- Upper paper face inside a feeder's U-turn; also carries a separation pad and a sensor board. 40,000 a year.
- Datum: centre of the turn; x toward the tray, z up, y from the middle.
- Paper line: from the tray at (65.4, 20.1) to (30, 18.5), (19, 21) and (0, 21), then round a 21 mm radius to the left.
- Frame walls about 233.7 mm apart, with 3.4 mm holes at (-4, 15.5) and (61.5, 14.8).
- Pad holder: 25.4 mm wide, 3 mm pins at (32.3, 14.9), swings about 4 degrees each way, removed by hand. Its spring, 5 mm inside and 6 mm outside, stands at (15.8, 9.3), leans 18 degrees toward the tray and pushes with 2.8 N. A toe at (10.1, 17.6) reaches under the paper face and stops the upward swing.
- Board below, top at z = 10.5, screw holes (x, y) at (17, 54), (59, 79), (21, 100). Three 14 mm levers rise through the paper face at (46, 40), (9, 40), (17, 111).
- An image sensor 232 mm long lies under the deck and must not lift. Its back, 18 mm wide, is centred at (39.5, 2.9) and rises 11 degrees toward the tray.
- An opened cover's heels push up at z = 12.4, x = -11, |y| = 110 to 113.

One moulding can be paper face, bracket and clamp at once, which saves separate holders for pad, board and sensor. PC-ABS is chosen for toughness, because the pad's pins snap past small jaws again and again.

The skin is 2 mm thick and follows the paper line. The mould parts along that face, and two slides form the ends with their screw holes. Cross ribs 1.6 mm thick stiffen the span between the walls.

The pad sits in a pocket 26 mm wide. Each pin passes a 2.7 mm gap beside a slit jaw, so the jaw gives by 0.3 mm and then holds the 3 mm pin. The seat under that gap is 3.15 mm wide, and steel in the slits keeps the jaw from giving in the mould, so the seat's steel can't lift out: two small cores inside the pocket must form the seats and draw inward by 2 mm before the mould opens. A sloped seat with a peg in the pocket centres the spring. Three bosses under the skin take the board, and 3 mm slots let its levers through. Legs at both ends reach down to the back of the image sensor, and the left rib with two short blocks takes the cover's heels.

CAD program (CadQuery, mm):

```python
"""Deck. The centre of the turn, the brief's datum, lies at x = -181, z = 82.5 here."""

import math
import cadquery as cq

SIDES, CENTRE = (-1, 1), [(0, 0)]


def polar(centre, radius, angle):
    return centre[0] + radius * math.cos(math.radians(angle)), centre[1] + radius * math.sin(math.radians(angle))


def side_on(place, x, z):
    """A point of a tilted place, as (x, z)."""
    at = (place * cq.Location((x, 0, z))).toTuple()[0]
    return at[0], at[2]


WALL, THIN, RIB, DRAFT, PLAY, RUN = 2.5, 2, 1.6, 0.6, 0.2, 0.15
BOSS_D = 6.4
PILOT_D = 2.5
BASE_L = 440
FRONT = -143
REAR = 157
BASE_TOP = 63
GLASS_TOP = BASE_TOP - WALL
SENSOR_W = 18
SENSOR_H = 12
SENSOR_Z = 45
LID_Z = 64
WELL_Z = 66
PIVOT = (-209.5, 92)
HEEL_W = 5.8
HEEL_Y = 110.3
TRAY_TIP = (72.5, 138.1)
TRAY_TILT = 10.5


def tray_z(x):
    return TRAY_TIP[1] + (x - TRAY_TIP[0]) * math.tan(math.radians(TRAY_TILT))


TURN = (-181, 82.5)
TURN_R = 21
WALL_Y = (116.5, 119)
DECK_Z = TURN[1] + TURN_R
ENTRY = (-115.6, tray_z(-115.6) - 0.6)
HOLLOW = (-151, 101)
DECK = [ENTRY, HOLLOW, (-162, DECK_Z), (TURN[0], DECK_Z)]
DECK_SCREWS, DECK_RIB_XS = [(-185, 98), (-119.5, 97.3)], (-192, -129)
BACK = cq.Location((-138.5, 0, 70.2), (0, -11, 0))
BACK_FACE = GLASS_TOP - SENSOR_Z - SENSOR_H
FEEDER_BOARD_Z = 93
FEEDER_BOARD_SCREWS = [(-164, 54), (-122, 79), (-160, 100)]
LEVERS = [(-135, 40), (-172, 40), (-164, 111)]
LEVER_Z = FEEDER_BOARD_Z + 4.5
LEVER_L = 14
PICK_D = 20
SEPARATOR = (-160, 114.3)
PAD_W = 25.4
PAD_TILT = 18
PAD = cq.Location((SEPARATOR[0], 0, SEPARATOR[1]), (0, PAD_TILT, 0)) * cq.Location((0, 0, -PICK_D / 2))
PAD_PIVOT = (16, -2.6)
PAD_PIN_D = 3
PAD_SEAT = (2, -13)
POCKET_X = (-168.8, -140.5)
POCKET_Z = 90.5
JAW_T, JAW_H, JAW_SLIT = 1.6, 2.6, 1.2


def pads(points, length, width, start, end, draft=DRAFT):
    """Rectangular blocks from one height to another, narrowing by the draft on the way."""
    plan = cq.Workplane("XY", origin=(0, 0, start)).pushPoints(points).rect(length, width)
    return plan.extrude(end - start, taper=draft)


def rect(x0, x1, y0, y1, start, end):
    """One drafted block, given by its plan's corners."""
    return pads([((x0 + x1) / 2, (y0 + y1) / 2)], abs(x1 - x0), abs(y1 - y0), start, end)


def discs(points, diameter, start, end):
    """Drafted round bosses or bores."""
    plan = cq.Workplane("XY", origin=(0, 0, start)).pushPoints(points).circle(diameter / 2)
    return plan.extrude(end - start, taper=DRAFT)


def below_deck(inset, bottom):
    """All that lies between the deck's line, moved in by the inset, and a bottom height."""
    return (
        cq.Workplane("XZ", origin=(0, FRONT, 0))
        .polyline([(x, z - inset) for x, z in DECK])
        .threePointArc(polar(TURN, TURN_R - inset, 134), polar(TURN, TURN_R - inset, 178))
        .lineTo(TURN[0], bottom)
        .lineTo(ENTRY[0], bottom)
        .close()
        .extrude(FRONT - REAR)
    )


def cut_pad_pocket(body):
    """The holder's pins snap into two seats in its walls, each past a slit jaw that stands on the floor."""
    (x, z), half, throat = side_on(PAD, *PAD_PIVOT), PAD_W / 2 + 0.3, PAD_PIN_D / 2 - RUN
    back, end, floor, top = throat + JAW_T, throat + JAW_T + JAW_SLIT, POCKET_Z - z, DECK_Z - z
    jaw = [(throat, floor), (throat, 1.2), (throat + JAW_T / 2, JAW_H), (back - 0.1, JAW_H), (back, floor)]
    slits = [
        (-throat, 0),
        (throat - JAW_SLIT - 0.1, 0),
        (throat - JAW_SLIT, floor),
        *jaw,
        (end, floor),
        (end + 0.15, top),
        (-throat, top),
    ]
    side = cq.Workplane("XZ", origin=(x, half + THIN, z))
    body = body.cut(rect(*POCKET_X, -half, half, DECK_Z + 1, POCKET_Z))
    body = body.cut(side.circle((PAD_PIN_D + RUN) / 2).extrude(2 * (half + THIN)))
    side = cq.Workplane("XZ", origin=(x, half + THIN, z))
    body = body.cut(side.polyline(slits).close().extrude(2 * (half + THIN)))
    for s in SIDES:
        body = body.cut(rect(x - 2, x + end + 0.4, s * (half + JAW_T), s * (half + 2 * JAW_T), DECK_Z, POCKET_Z))
    return body


half, stop = PAD_W / 2 + 0.3, PIVOT[1] + HEEL_W / 2

under = rect(POCKET_X[0] + PLAY, POCKET_X[1] + THIN, -half - THIN, half + THIN, DECK_Z, POCKET_Z - THIN)
under = under.union(pads([(side_on(BACK, 0, 15)[0], s * WALL_Y[0]) for s in SIDES], 12, 4.8, DECK_Z, 80))  # hold the image sensor down
under = under.cut(cq.Workplane(cq.Plane(BACK)).rect(SENSOR_W, BASE_L).extrude(BACK_FACE + SENSOR_H))
under = under.union(pads([(x, 0) for x in DECK_RIB_XS], RIB, 2 * WALL_Y[1], DECK_Z, stop))
under = under.union(pads([(DECK_RIB_XS[0] + 2.5, s * (HEEL_Y + 1.5)) for s in SIDES], 5, WALL, DECK_Z, stop))  # the open jam cover's stops
under = under.union(discs(FEEDER_BOARD_SCREWS, BOSS_D, DECK_Z, FEEDER_BOARD_Z))
for x, z in DECK_SCREWS:
    under = under.union(pads([(x, s * (WALL_Y[0] - 4)) for s in SIDES], 6.2, 11, DECK_Z, z - 3.1))
under = under.intersect(below_deck(1, LID_Z))

deck = below_deck(0, TURN[1]).cut(below_deck(THIN, LID_Z)).union(under)
deck = deck.intersect(pads(CENTRE, 2 * BASE_L, 2 * WALL_Y[0] + 2, 160, 40))
deck = cut_pad_pocket(deck)

# the spring's seat
top = side_on(PAD, -1.2, PAD_SEAT[1])
deck = deck.union(
    cq.Workplane("XZ", origin=(0, half + 0.5, 0))
    .polyline([top, side_on(PAD, 7.5, PAD_SEAT[1]), (top[0], POCKET_Z - 0.5)])
    .close()
    .extrude(2 * (half + 0.5))
)
deck = deck.union(
    cq.Workplane(cq.Plane(PAD * cq.Location((PAD_SEAT[0], 0, PAD_SEAT[1]))))
    .circle(4.8 / 2)
    .extrude(2.5, taper=PAD_TILT + 2)
)

deck = deck.cut(
    pads([(x + 0.5 - LEVER_L / 2, y) for x, y in LEVERS], LEVER_L + 1, 3, LEVER_Z, DECK_Z, draft=0)
    .edges("|Z")
    .fillet(1)
)
deck = deck.cut(discs(FEEDER_BOARD_SCREWS, PILOT_D, FEEDER_BOARD_Z, FEEDER_BOARD_Z + 7.3))
for s in SIDES:
    deck = deck.cut(rect(-BASE_L / 2, DECK_RIB_XS[0] - RIB / 2, s * (HEEL_Y - 0.6), s * REAR, DECK_Z, WELL_Z))
    deck = deck.cut(
        cq.Workplane("XZ", origin=(0, s * WALL_Y[1], 0))
        .pushPoints(DECK_SCREWS)
        .circle(PILOT_D / 2)
        .extrude(s * (WALL_Y[1] - WALL_Y[0] + 8.2))
    )

result = deck
```
